Central housing of a small brick-compatible servo, clamped between two covers. Datum: centre of the lower seam, x lengthwise, z up, mm.

- Upper seam at z 9.6. Both covers are 24×16 with rooms 21.8×12. The lower one's tongue, 0.45 wide and 0.6 high, lies just outside its room. The upper one must register within 0.05.
- Bricks: Ø4.8×1.8 studs at (±16, ±4), above and below. Ø4.8 cross pins at x ±16, z 5.8, counterbore Ø6.2×0.8. Footprint 40×16.
- Motor at (-6.61, 0): can 8×10, face at z 6.8, boss Ø4.
- Sensor at (4, 0): body Ø9.2×3.4, squared off 5.8 toward +x, top at z 7.1, shaft Ø1.4.
- Gear pin Ø1 at (-1.92, 1), foot at z 7.2. Gears start at z 8.5 on the pin (Ø8.12) and 9.55 on the sensor's axis (Ø10.32).
- Four Ø1.2 screws at (±10.3, ±6.3).
- 30 N down on the sensor-axis gear.
- 200,000 a year.

One piece has to place motor, sensor and pin, because their spacing sets the gear meshes. At this volume that means a moulding, and ABS suits press-fit studs.

A deck with its top at z 8.3 divides the piece. A Ø3.2 tower rises from it to z 9.53 to carry the sensor-axis gear and its 30 N. A Ø2.4 boss holds the pin in a blind hole 0.015 under its size.

Motor and sensor seats stand 0.05 clear, and small crush ribs grip, so the force to push them in stays low. The can's flats take the motor's torque.

Each end is split by a slot about 1.6 wide, so the ears don't become solid blocks that sink. Pads in the slot feed the thin socket walls. Studs are Ø4.88 to grip. Lips 0.6 high with 0.03 of play a side locate the upper cover, and a looser rebate takes the lower one's tongue.

CAD program (CadQuery, mm):

```python
"""Middle case. Here z starts 9.6 below the lower seam, so every height is 9.6 more than in the brief."""

import math
import cadquery as cq

GRID, BRICK = 8.0, 9.6
STUD_D, STUD_H, STUD_BORE, STUD_BORE_DEEP = 4.8, 1.8, 3.2, 1.6
STUD_GRIP = 0.08  # studs are moulded this much over the 4.8 that a brick leaves for them
STUD_BORE_FLOOR = 2.9  # the bore tapers so that the stud's wall fills
PIN_HOLE_D, PIN_HOLE_UP, COUNTERBORE_D, COUNTERBORE_DEEP = 4.8, 5.8, 6.2, 0.8
SOCKET_DEEP = 2.3
BODY_L, BODY_W, OVERALL_L = 3 * GRID, 2 * GRID, 5 * GRID
LOW_SEAM = BRICK
HIGH_SEAM = 2 * BRICK
STUD_X = 2 * GRID
EAR_SLOT, EAR_SLOT_X = 1.6, 12.8
SLOT_PAD_L, SLOT_PAD_GAP = 2.4, 1.1  # a pad in the slot feeds the thin wall of each socket
PANEL_DEEP, RAIL, RIB_W, RIB_X, RIB_R = 0.9, 1.2, 1.0, GRID / 2, 0.35
RAMP_L = 1.7
RAMP_R = 2.2
EAR_EDGE_R = 0.2
DRAFT = 0.6
WALL = 1.1
DECK = 1.2
INSIDE_R = 0.25
LIP_H, LIP_W, TONGUE_W, LIP_PLAY, LEAD_IN = 0.6, 0.5, 0.45, 0.1, 0.3  # locating lips at both seams
REGISTER_PLAY = 0.03  # the upper lips line up the top cover's bearings with the deck's
LIP_L, LIP_END_L = 15.0, 7.6
DECK_TOP, DECK_L = 17.9, 20.0  # the gear deck is sunk below the upper seam
PANEL_Y = BODY_W / 2 - PANEL_DEEP
ROOM_L, ROOM_W = BODY_L - 2 * WALL, 2 * (PANEL_Y - WALL)
DECK_UNDER = DECK_TOP - DECK
SCREW_X = 10.3
SCREW_Y = 6.3
SCREW_CLEAR = 1.4
POST_D = 3.5
SCREW_PLACES = [(i * SCREW_X, j * SCREW_Y) for i in (-1, 1) for j in (-1, 1)]
MESH_1 = (9, 39, 0.2, 1.2)
MESH_4 = (8, 22, 0.4, 1.2)
MOTOR_CENTRES, PIN_CENTRES = ((pinion + wheel) * module / 2 for pinion, wheel, module, _ in (MESH_1, MESH_4))
OUTPUT_AT, PIN_Y = (GRID / 2, 0.0), 1.0
PIN_AT = (OUTPUT_AT[0] - math.sqrt(PIN_CENTRES**2 - PIN_Y**2), PIN_Y)
MOTOR_AT = (PIN_AT[0] - math.sqrt(MOTOR_CENTRES**2 - PIN_Y**2), 0.0)
RUN_PLAY = 0.04
FILM = 0.02
PASSING, ROOM = 0.25, 0.2  # between wheels that pass each other; round other parts
PRESS, BORE_LEAD_IN = 0.015, 0.1
SEAT_PLAY, CRUSH, CRUSH_R = 0.05, 0.08, 0.3  # a side: moulded seats stand clear and grip by crush ribs
PIN_D = 1.0
PIN_Z = 16.8
PIN_BOSS_D = 2.4
TOWER_D = 3.2  # carries gear 2, and through it a push on the shaft
GEAR_1_FACE = 0.8
GEAR_1_Z = DECK_TOP + ROOM
GEAR_2_Z = GEAR_1_Z + GEAR_1_FACE + PASSING
MOTOR_D = 10.0
MOTOR_FLATS = 8.0
MOTOR_Z = 16.4
MOTOR_BOSS_D = 4.0
MOTOR_SEAT_DEEP, MOTOR_RIB_ANGLES = 5.8, (60, 120, 240, 300)
POT_D = 9.2
POT_END = 5.8
POT_SHAFT_D = 1.4
POT_RIB_W, POT_RIB_XS, POT_SEAT_DEEP = 1.1, (4.4, 7.2), 2.8


def lean(height):
    """How far a drafted wall moves over this height."""
    return height * math.tan(math.radians(DRAFT))


def level(z):
    return cq.Workplane("XY", origin=(0, 0, z))


def polar(radius, degrees):
    return radius * math.cos(math.radians(degrees)), radius * math.sin(math.radians(degrees))


def cones(places, z, low_r, high_r, height):
    """Upright cones that stand on this level."""
    cone = cq.Solid.makeCone(low_r, high_r, height)
    return level(z).pushPoints(places).eachpoint(lambda loc: cone.moved(loc), True)


def sunk_hole(at, mouth, end, radius, sink):
    """The tool for an upright hole with a 90 degree countersink at its mouth."""
    step = math.copysign(sink - radius, end - mouth)
    return (
        cq.Workplane("XZ")
        .polyline([(0, mouth), (sink, mouth), (radius, mouth + step), (radius, end), (0, end)])
        .close()
        .revolve(360, (0, 0, 0), (0, 1, 0))
        .translate((*at, 0))
    )


def case_block(length, seam, far):
    """A block of the case's width whose ends lean in from the seam."""
    half, narrow = length / 2, length / 2 - lean(abs(far - seam))
    return (
        cq.Workplane("XZ", origin=(0, BODY_W / 2, 0))
        .polyline([(-half, seam), (half, seam), (narrow, far), (-narrow, far)])
        .close()
        .extrude(BODY_W)
    )


def room(seam, far, post):
    """The inside of a case part, drafted from its seam, between the four screw posts."""
    deep = far - seam
    return (
        level(seam)
        .rect(ROOM_L, ROOM_W)
        .extrude(deep, taper=DRAFT)
        .cut(cones(SCREW_PLACES, seam, post / 2, post / 2 + lean(deep), deep))
        .edges("not <Z")
        .fillet(INSIDE_R)
    )


def panels(low, high):
    """The sunk field of both long faces, which ramps up onto the corner posts."""
    # The rear field mirrors the front one
    edge, face = BODY_L / 2 - RAIL, BODY_W / 2
    return (
        level(low)
        .moveTo(RAMP_L - edge, PANEL_Y)
        .lineTo(edge - RAMP_L, PANEL_Y)
        .radiusArc((edge, face), RAMP_R)
        .lineTo(edge, face + 1)
        .lineTo(-edge, face + 1)
        .lineTo(-edge, face)
        .radiusArc((RAMP_L - edge, PANEL_Y), RAMP_R)
        .close()
        .extrude(high - low)
        .mirror("XZ", union=True)
    )


def ribs(seam, rail):
    """Two upright ribs on each long face, from a rail to the seam, where they are rounded off."""
    return (
        cq.Workplane("XY", origin=(RIB_X, BODY_W / 2 - PANEL_DEEP / 2, (seam + rail) / 2))
        .box(RIB_W, PANEL_DEEP, rail - seam)
        .faces(">Y")
        .edges("not >Z")
        .fillet(RIB_R)
        .mirror("YZ", union=True)
        .mirror("XZ", union=True)
    )


def lips(z, height, inner, outer):
    """Four straight strips along the walls, between these distances outside the room."""
    return (
        level(z)
        .rarray(1, ROOM_W + inner + outer, 1, 2)
        .rect(LIP_L + 2 * max(outer, 0), outer - inner)
        .rarray(ROOM_L + inner + outer, 1, 2, 1)
        .rect(outer - inner, LIP_END_L + max(outer, 0))
        .extrude(height)
    )


def crush_rib(length):
    """A round rib that hangs from z = 0 and ends in a lead-in cone."""
    return (
        cq.Workplane("XZ")
        .polyline([(0, 0), (CRUSH_R, 0), (CRUSH_R, 2 * CRUSH_R - length), (CRUSH_R / 4, -length), (0, -length)])
        .close()
        .revolve(360, (0, 0, 0), (0, 1, 0))
    )


def motor_outline(z, more):
    radius, flat = MOTOR_D / 2 + more, MOTOR_FLATS / 2 + more
    end = math.sqrt(radius**2 - flat**2)
    return (
        cq.Workplane("XY", origin=(*MOTOR_AT, z))
        .moveTo(flat, -end)
        .lineTo(flat, end)
        .threePointArc((0, radius), (-flat, end))
        .lineTo(-flat, -end)
        .threePointArc((0, -radius), (flat, -end))
        .close()
        .val()
    )


motor_wall = OUTPUT_AT[0] - POT_D / 2 - ROOM
case = case_block(OVERALL_L, LOW_SEAM, HIGH_SEAM).edges("not #Z").fillet(EAR_EDGE_R)
case = case.cut(panels(LOW_SEAM, HIGH_SEAM - RAIL)).union(ribs(LOW_SEAM, HIGH_SEAM - RAIL))

# Four ears, each with a hollow stud, a square socket and a counterbored pin hole
ear_slots = (
    cq.Workplane("XY", origin=(EAR_SLOT_X + GRID / 2, 0, LOW_SEAM))
    .rect(GRID - lean(BRICK), EAR_SLOT - lean(BRICK))
    .workplane(offset=BRICK)
    .rect(GRID + lean(BRICK), EAR_SLOT + lean(BRICK))
    .loft(ruled=True)
    .mirror("YZ", union=True)
)
case = case.cut(ear_slots)
case = case.union(
    level(LOW_SEAM).rarray(2 * STUD_X, SLOT_PAD_GAP + WALL, 2, 2).rect(SLOT_PAD_L, WALL).extrude(SOCKET_DEEP)
)
case = case.union(level(HIGH_SEAM).rarray(2 * STUD_X, GRID, 2, 2).circle((STUD_D + STUD_GRIP) / 2).extrude(STUD_H))
stud_places = [(i * STUD_X, j * GRID / 2) for i in (-1, 1) for j in (-1, 1)]
case = case.cut(
    cones(stud_places, HIGH_SEAM + STUD_H - STUD_BORE_DEEP, STUD_BORE_FLOOR / 2, STUD_BORE / 2, STUD_BORE_DEEP)
)
case = case.edges(">Z").fillet(EAR_EDGE_R / 2)
case = case.cut(level(LOW_SEAM).rarray(2 * STUD_X, GRID, 2, 2).rect(STUD_D, STUD_D).extrude(SOCKET_DEEP))
pin_holes = (
    cq.Workplane("XZ", origin=(0, BODY_W / 2, LOW_SEAM + PIN_HOLE_UP))
    .rarray(2 * STUD_X, 1, 2, 1)
    .circle(PIN_HOLE_D / 2)
    .extrude(BODY_W)
)
counterbores = (
    cq.Workplane("XZ", origin=(0, COUNTERBORE_DEEP - BODY_W / 2, LOW_SEAM + PIN_HOLE_UP))
    .rarray(2 * STUD_X, 1, 2, 1)
    .circle(COUNTERBORE_D / 2)
    .extrude(COUNTERBORE_DEEP)
    .mirror("XZ", union=True)
)
case = case.cut(pin_holes).cut(counterbores)
for diameter, y in ((COUNTERBORE_D, BODY_W / 2), (PIN_HOLE_D, BODY_W / 2 - COUNTERBORE_DEEP)):
    case = (
        case.edges("%CIRCLE")
        .filter(lambda e: abs(e.radius() - diameter / 2) < 0.01 and abs(abs(e.Center().y) - y) < 0.01)
        .fillet(EAR_EDGE_R)
    )

# Room under the deck, with the rebate for the bottom cover's tongue
case = case.cut(room(LOW_SEAM, DECK_UNDER, POST_D))
case = case.cut(lips(LOW_SEAM, LIP_H + 1.5 * LIP_PLAY, -LIP_W, TONGUE_W + LIP_PLAY))

# Motor seat
low = MOTOR_Z - MOTOR_SEAT_DEEP
case = case.union(
    cq.Workplane("XZ", origin=(0, ROOM_W / 2, 0))
    .polyline(
        [
            (-ROOM_L / 2, low),
            (motor_wall - 2 * LEAD_IN, low),
            (motor_wall, DECK_UNDER - POT_SEAT_DEEP + LEAD_IN),
            (motor_wall, DECK_UNDER),
            (-ROOM_L / 2, DECK_UNDER),
        ]
    )
    .close()
    .extrude(ROOM_W)
)
bore = [(0, SEAT_PLAY), (MOTOR_SEAT_DEEP - 2 * LEAD_IN, SEAT_PLAY + lean(MOTOR_SEAT_DEEP)), (MOTOR_SEAT_DEEP, ROOM)]
case = case.cut(cq.Workplane(obj=cq.Solid.makeLoft([motor_outline(MOTOR_Z - deep, more) for deep, more in bore], True)))
motor_rib = crush_rib(MOTOR_SEAT_DEEP - LEAD_IN)
for angle in MOTOR_RIB_ANGLES:
    x, y = polar(MOTOR_D / 2 - CRUSH + CRUSH_R, angle)
    case = case.union(motor_rib.translate((MOTOR_AT[0] + x, MOTOR_AT[1] + y, MOTOR_Z)))
case = case.cut(
    sunk_hole(MOTOR_AT, MOTOR_Z, HIGH_SEAM, (MOTOR_BOSS_D + SEAT_PLAY) / 2, MOTOR_BOSS_D / 2 + 2 * BORE_LEAD_IN)
)
relief = MOTOR_AT[0] + MOTOR_FLATS / 2 - LEAD_IN


def relief_outline(more):
    """The corners of the relief beside the motor, with every side moved out by this much."""
    back, slant = ROOM_W / 2 - lean(BRICK) + more, relief + MOTOR_D / 2 - math.sqrt(2) * more
    left, right = relief - more, motor_wall + more
    return [(left, back), (left, slant - left), (right, slant - right), (right, back)]


case = case.cut(
    level(MOTOR_Z)
    .polyline(relief_outline(0))
    .close()
    .workplane(offset=-MOTOR_SEAT_DEEP)
    .polyline(relief_outline(lean(MOTOR_SEAT_DEEP)))
    .close()
    .loft(ruled=True)
    .mirror("XZ", union=True)
)

# Six blocks hold the potentiometer by crush ribs
grips = [(x, side * POT_D / 2, side * 90, (ROOM_W - POT_D) / 2) for x in POT_RIB_XS for side in (-1, 1)]
grips += [(OUTPUT_AT[0] + POT_END, 0, 0, WALL), (OUTPUT_AT[0] - POT_D / 2, 0, 180, WALL)]
for x, y, outward, reach in grips:
    grip = (
        cq.Workplane("XY")
        .box(reach, POT_RIB_W, POT_SEAT_DEEP, centered=(False, True, False))
        .translate((SEAT_PLAY, 0, -POT_SEAT_DEEP))
        .union(crush_rib(POT_SEAT_DEEP).translate((CRUSH_R - CRUSH, 0, 0)))
    )
    case = case.union(grip.rotate((0, 0, 0), (0, 0, 1), outward).translate((x, y, DECK_UNDER)))

# Gear deck: lips for the top cover, the pin's seat and the tower round the potentiometer's shaft
case = case.cut(level(DECK_TOP).slot2D(DECK_L, ROOM_W - 2 * (LIP_W + LIP_PLAY)).extrude(HIGH_SEAM - DECK_TOP))
case = case.union(
    lips(HIGH_SEAM, LIP_H, -LIP_W - REGISTER_PLAY, -REGISTER_PLAY)
    .faces(">Z")
    .edges(">X or <X or >Y or <Y")
    .chamfer(2 * BORE_LEAD_IN)
)
case = case.union(level(DECK_TOP).moveTo(*PIN_AT).circle(PIN_BOSS_D / 2).extrude(GEAR_1_Z - FILM - DECK_TOP))
case = case.cut(sunk_hole(PIN_AT, GEAR_1_Z - FILM, PIN_Z, (PIN_D - PRESS) / 2, PIN_D / 2 + BORE_LEAD_IN))
case = case.union(level(DECK_TOP).moveTo(*OUTPUT_AT).circle(TOWER_D / 2).extrude(GEAR_2_Z - FILM - DECK_TOP))
case = case.cut(sunk_hole(OUTPUT_AT, DECK_UNDER, GEAR_2_Z, (POT_SHAFT_D + RUN_PLAY) / 2, POT_SHAFT_D / 2 + LEAD_IN))
case = case.cut(cones(SCREW_PLACES, LOW_SEAM, SCREW_CLEAR / 2 + lean(BRICK), SCREW_CLEAR / 2, BRICK))

result = case
```
